Inside the left inner track of our toy forklift there is an open space between the wheels. Design the piece that fills it, hides the plate behind, and lets two screws clamp that plate to the chassis.

Positions in mm, x rearward and z up from the floor under the front axle, y outward from the middle of the vehicle:
- Toothed wheel at (0, 16.5), radius 16.3 over its teeth.
- Rear wheel at (54, 16.5), radius 13.7.
- Idlers at (16.6, 44.7) and (79.2, 33.4), radius 7.5.
- The belt runs round all four, on a radius of 13.7 at the toothed wheel. Its guide nubs reach 1.6 inside the wheels' line.
- The plate's outer face is at y 38.3; it is 1.8 thick, with the chassis behind it.
- Tapping screws 2.3 × 8 at (24, 13) and (33, 13); they need 4.5 in the chassis.
- The next belt starts at y 60.

It carries no drive load, but gets knocked by hands and furniture.

The outline follows from the neighbours. It runs 2 mm inside the belt's line, past the 1.6 mm nubs, and is cut back round each wheel: 1.2 mm outside the front teeth and 0.8 mm outside the rear wheel. Corners are rounded.

Standing 16.2 mm off the plate, the piece ends at y 54.5, well short of the next belt. A solid block of that depth would sink and cool slowly, so it is a hollow box in ABS, injection moulded and open toward the plate. Its side walls are about 1.4 mm and its panel 1.6 mm. The panel is sunk 1.5 mm behind the rim, with raised ribs across it.

An 8 mm screw can't reach through such a depth. Two tubes therefore take the heads down to a 1.3 mm floor on the plate. After floor and plate, 8 − 1.3 − 1.8 = 4.9 mm of screw is left for the chassis. The outer walls and the hollow have 1° of draft.

CAD program (FreeCAD, mm):

```python
"""Left track frame. Its x and y are the vehicle's x and z; its own z is the vehicle's y, outward from the middle."""

import math
import FreeCAD as App
import Part
from FreeCAD import Vector

DRAFT, FULL_DRAFT = 0.6, 1
NO_DRAFT_TO = 3.01  # walls up to this height stand square
RIB = 1.6
RIM = 1.3
SCREW_HOLE = 2.5
SCREW_WELL = 4.8
WELL_TUBE = 7
BAND = 1
LUG_H = 1.8
DRUM_R = 13.7
LARGE_IDLER_R = 7.5
AXLE_Z, WHEELBASE = DRUM_R + BAND + LUG_H, 54
FRONT, REAR = (0, AXLE_Z, DRUM_R), (WHEELBASE, AXLE_Z, DRUM_R)
APEX, TAIL = (16.6, 44.7, LARGE_IDLER_R), (79.2, 33.4, LARGE_IDLER_R)
INNER_LOOP = (FRONT, REAR, TAIL, APEX)
CLEARANCES = (35 / 2, 29 / 2, 19 / 2, 16.4 / 2)  # radii kept free around the wheels of INNER_LOOP
BLUNT_R = 1.7
TRACK_SCREWS = [(24, 13), (33, 13)]
PLATE_Y, FRAME_FACE_Y = 38.3, 54.5


def outline(points, grow=0):
    """A closed outline through anticlockwise points, with each side moved out by grow."""
    points = [Vector(x, y, 0) for x, y in points]
    corners = []
    for before, point, after in zip(points[-1:] + points[:-1], points, points[1:] + points[:1]):
        come, go = (point - before).normalize(), (after - point).normalize()
        corners.append(point + (come - go) * (grow / come.cross(go).z))
    return Part.makePolygon(corners + corners[:1])


def closed(corners):
    """A wire through three-point arcs, joined by lines."""
    edges = []
    for corner, following in zip(corners, corners[1:] + corners[:1]):
        edges.append(Part.Arc(*corner).toShape())
        if (corner[-1] - following[0]).Length > 1e-6:
            edges.append(Part.LineSegment(corner[-1], following[0]).toShape())
    return Part.Wire(edges)


def rect(x0, x1, y0, y1):
    return [(x0, y0), (x1, y0), (x1, y1), (x0, y1)]


def polar(r, angle, at=(0, 0)):
    return Vector(at[0] + r * math.cos(math.radians(angle)), at[1] + r * math.sin(math.radians(angle)), 0)


def wraps(wheels):
    """For wheels in anticlockwise order: the angles at which a belt comes onto each and leaves it."""
    leaves = [math.degrees(math.atan2(b[1] - a[1], b[0] - a[0]) - math.acos((a[2] - b[2]) / math.dist(a[:2], b[:2]))) for a, b in zip(wheels, wheels[1:] + wheels[:1])]
    return [(on, on + (off - on) % 360) for on, off in zip(leaves[-1:] + leaves[:-1], leaves)]


def frame_edge(inset=0):
    """The loop 2 mm inside the belt, cut clear of the wheels, with its points rounded off."""
    corners = []
    r = BLUNT_R - inset
    for wheel, clearance, (on, off) in zip(INNER_LOOP, CLEARANCES, wraps(INNER_LOOP)):
        reach = clearance + BLUNT_R
        turn = math.degrees(math.acos((wheel[2] - 2 - BLUNT_R) / reach))
        first, last = polar(reach, on - turn, wheel), polar(reach, off + turn, wheel)
        hollow = [polar(clearance + inset, a, wheel) for a in (on - turn, (on + off) / 2 + 180, off + turn)]
        corners.append([polar(r, on, first), polar(r, on + 90 - turn / 2, first), hollow[0]])
        corners.append(hollow)
        corners.append([hollow[2], polar(r, off - 90 + turn / 2, last), polar(r, off, last)])
    return closed(corners)


def lean(z0, z1, draft):
    return abs(z1 - z0) * math.tan(math.radians(draft))


def prism(wire0, wire1, z0, z1):
    return Part.makeLoft([wire0.translated(Vector(0, 0, z0)), wire1.translated(Vector(0, 0, z1))], True, True)


def edge_prism(inset, z0, z1):
    """The inset frame edge, full size at z0, leaning in toward z1."""
    return prism(frame_edge(inset), frame_edge(inset + lean(z0, z1, FULL_DRAFT)), z0, z1)


def disc_prism(at, d, z0, z1):
    """A disc, full size at z0, leaning in toward z1 by the draft."""
    base, direction, height = Vector(at[0], at[1], z0), Vector(0, 0, z1 - z0), abs(z1 - z0)
    if height > NO_DRAFT_TO:
        return Part.makeCone(d / 2, d / 2 - lean(z0, z1, DRAFT), height, base, direction)
    return Part.makeCylinder(d / 2, height, base, direction)


def make_left_track_frame():
    panel = FRAME_FACE_Y - 1.5
    ribs = [[(35.5, 24), (37, 24), (39, 50), (37.5, 50)], rect(18.4, 19.9, 26, 38), rect(15, 42, 26, 27.4)]

    frame = edge_prism(0, PLATE_Y, FRAME_FACE_Y)
    frame = frame.cut(edge_prism(1.4, PLATE_Y, panel - RIB))

    # the ribs widen toward the panel
    foot = lean(FRAME_FACE_Y, panel, FULL_DRAFT)
    recess = edge_prism(1.5, FRAME_FACE_Y, panel)
    for rib in ribs:
        recess = recess.cut(prism(outline(rib), outline(rib, foot), FRAME_FACE_Y, panel))
    frame = frame.cut(recess)

    for x in (27, 30.5):
        frame = frame.fuse(Part.makeBox(1.2, 8.5, FRAME_FACE_Y - 0.4 - panel, Vector(x - 0.6, 18, panel)))
    for at in TRACK_SCREWS:
        frame = frame.fuse(disc_prism(at, WELL_TUBE + 0.2, panel - RIB, PLATE_Y))
        frame = frame.cut(disc_prism(at, SCREW_WELL + 0.3, FRAME_FACE_Y, PLATE_Y + RIM))
        frame = frame.cut(disc_prism(at, SCREW_HOLE, PLATE_Y + RIM, PLATE_Y))
    return frame.removeSplitter()


result = make_left_track_frame()
Part.show(result)
```
